- Draws a coupling half along a turbine shaft against the shaft's shoulder, and keeps it there.
- Datum: the coupling's front face and the shaft axis.
- Coupling: a round recess, 110 mm across and 30 deep. In its floor is the 85 mm shaft bore.
- Shaft: ends 31 behind the datum, so 1 below the recess floor. It has two M12 threads, 26 deep, on a 44 circle.
- The generator's coupling half stands in front, so nothing may project beyond the datum.
- Key and shrink fit carry the torque. This part takes only the pull of the bolts.
- Indoors, dry, turning at 1,000 rpm. 20 a year.

A plain disc does this job, turned from mild steel and blackened, as it stays dry.

- It is 106 mm across, 2 mm clear of the recess all round. With its edge chamfered, it bears on the coupling over a ring 9.5 mm wide outside the 85 mm bore.
- The shaft ends 1 mm below the recess floor, so the disc never touches it and the bolts' whole pull reaches the coupling.
- It is 12 mm thick. With M12 heads of 7.5 mm that makes 19.5 mm, so the heads stay 10.5 mm behind the coupling's face.
- Two 13.5 mm holes on the 44 mm circle pass the bolts.

The model, in CadQuery:

```python
"""End plate. Draws the coupling against the shaft's shoulder.

z = 0 is the face that bears on the recess floor, 30 behind the coupling's front face; z points toward that front face.
"""

import cadquery as cq

END_RECESS_D = 110
END_PLATE_T = 12
END_BOLT_CIRCLE_D = 44
END_BOLT_HOLE_D = 13.5
CHAMFER = 1

result = (
    cq.Workplane("XY")
    .circle((END_RECESS_D - 4) / 2)
    .extrude(END_PLATE_T)
    .faces("<Z or >Z")
    .edges()
    .chamfer(CHAMFER)
    .faces(">Z")
    .workplane(origin=(0, 0, END_PLATE_T))
    .polarArray(END_BOLT_CIRCLE_D / 2, 0, 360, 2)
    .hole(END_BOLT_HOLE_D)
)
```
